Background: a loaded wafer rack is lifted in one gloved hand by two of these, hinged 60 mm apart on a shallow tray and leaning together. Datum: middle of the hinge axis; x along the axis, y away from it, z up when folded, mm.
- The tray's outer walls have inner faces at x ±50, and its lugs have outer faces at x ±33.
- A 3 mm pin on each side covers x ±25 to ±53 and turns in wall and lug. It must turn with the handle and not work loose.
- Folded room: lands at z −4, the next rack at z 4.5, end bosses at y 86.
- Four fingers must fit, and raised it needs about 35 of hand room over the tray.
- Load: 75 N at the grip, no lasting bend.
- Cleaned with isopropanol.
- Quantity: 1000 a year.

A flat U fits the shallow room, so it is profile-milled from 6061-T6 plate, 8 mm thick. Folded on the lands, it ends 0.5 mm below the next rack.

It is 99 mm wide with 16 mm legs at the hinge, 0.5 mm clear of wall and lug on each side. It reaches 57 mm from the hinge, and the grip's straight inner edge lies 49 mm out. Legs 16 mm wide all the way would leave an opening of 67 mm. That is enough for a slim hand but 21 mm short for a large gloved one, whose four fingers take about 4 × 22 = 88 mm. So the legs narrow to 5 mm from y 10 outward, which opens it to 99 − 2 × 5 = 89 mm. The opening's corners have a 6 mm radius for the cutter; a finger's own round is larger, so they cost it no room. Even with the pin bearing only on the lug, such a leg sees 37.5 × 14 = 525 N·mm; over 31.5 mm³, with its edges rounded, that is 17 MPa.

The grip is 8 × 8 mm. Square edges would press into the fingers and wear through gloves, so they are rounded 1 mm, and the round runs on along the legs. As a pinned bar the grip sees 75 × 12.4 = 930 N·mm; over 82 mm³ that is 11 MPa.

The legs' ends are rounded about the hinge, so they turn without striking the tray. Each is bored 3.1 mm for its pin. An M2.5 thread from the round end takes a set screw that locks the pin. Two 2 mm holes hold the part while it is anodised.

CAD program (CadQuery, mm):

```python
"""Handle."""

from math import radians, tan
import cadquery as cq

THREAD_PITCH = {2.5: 0.45, 3: 0.5, 4: 0.7}
POINT = tan(radians(31))  # height of a 118 degree drill point over its radius
PIVOT_BORE = 3.1
HANDLE_L, HANDLE_W, HANDLE_T, HANDLE_LEG, HANDLE_R = 57, 99, 8, 16, 14
SLIM_LEG, SLIM_Y = 5, 10  # the legs narrow beyond the hinge, so that four gloved fingers fit
GRIP_Y, OPENING_R, GRIP_EDGE = 49, 6, 1  # inner edge, the opening's corners, round on the grip's edges
RACK_HOLE, RACK_X, RACK_Y = 2, 35, 53
SET_SCREW_X, SET_SCREW_D = 37, 2.5
SET_THREAD = 7


def core_depth(size, thread):
    return thread + 3 * THREAD_PITCH[size]


def tapped(size, thread):
    """A blind tapped hole with its drill point, along +y from the origin."""
    core_r = (size - THREAD_PITCH[size]) / 2
    depth = core_depth(size, thread)
    return (
        cq.Workplane("XY")
        .polyline([
            (0, 0),
            (size / 2, 0),
            (size / 2, thread),
            (core_r, thread),
            (core_r, depth),
            (0, depth + POINT * core_r),
        ])
        .close()
        .revolve(360, (0, 0), (0, 1))
    )


def handle_opening():
    """The inside of the U, wider beyond the hinge."""
    gap, room = HANDLE_W - 2 * HANDLE_LEG, HANDLE_W - 2 * SLIM_LEG
    return (
        cq.Workplane("XY", origin=(0, 0, -HANDLE_T))
        .polyline([
            (-gap / 2, -HANDLE_T),
            (-gap / 2, SLIM_Y),
            (-room / 2, SLIM_Y),
            (-room / 2, GRIP_Y),
            (room / 2, GRIP_Y),
            (room / 2, SLIM_Y),
            (gap / 2, SLIM_Y),
            (gap / 2, -HANDLE_T),
        ])
        .close()
        .extrude(2 * HANDLE_T)
        .edges("|Z and (>X or <X)")
        .fillet(OPENING_R)
    )


# Side profile with round heels; the pivot lies on the x axis
handle = (
    cq.Workplane("YZ", origin=(-HANDLE_W / 2, 0, 0))
    .moveTo(0, HANDLE_T / 2)
    .lineTo(HANDLE_L, HANDLE_T / 2)
    .lineTo(HANDLE_L, -HANDLE_T / 2)
    .lineTo(0, -HANDLE_T / 2)
    .threePointArc((-HANDLE_T / 2, 0), (0, HANDLE_T / 2))
    .close()
    .extrude(HANDLE_W)
    .edges("|Z and >Y")
    .fillet(HANDLE_R)
    .cut(handle_opening())
    # The grip's four long edges; the round runs on along the legs
    .edges(cq.selectors.BoxSelector((-1, GRIP_Y - 1, -HANDLE_T), (1, HANDLE_L + 1, HANDLE_T)))
    .fillet(GRIP_EDGE)
)

handle = handle.cut(
    cq.Workplane("YZ").circle(PIVOT_BORE / 2).extrude(HANDLE_W, both=True)
)

for x in (-SET_SCREW_X, SET_SCREW_X):
    handle = handle.cut(
        tapped(SET_SCREW_D, SET_THREAD).translate((x, -HANDLE_T / 2, 0))
    )

handle = handle.cut(
    cq.Workplane("XY")
    .pushPoints([(-RACK_X, RACK_Y), (RACK_X, RACK_Y)])
    .circle(RACK_HOLE / 2)
    .extrude(HANDLE_T, both=True)
)

result = handle
```
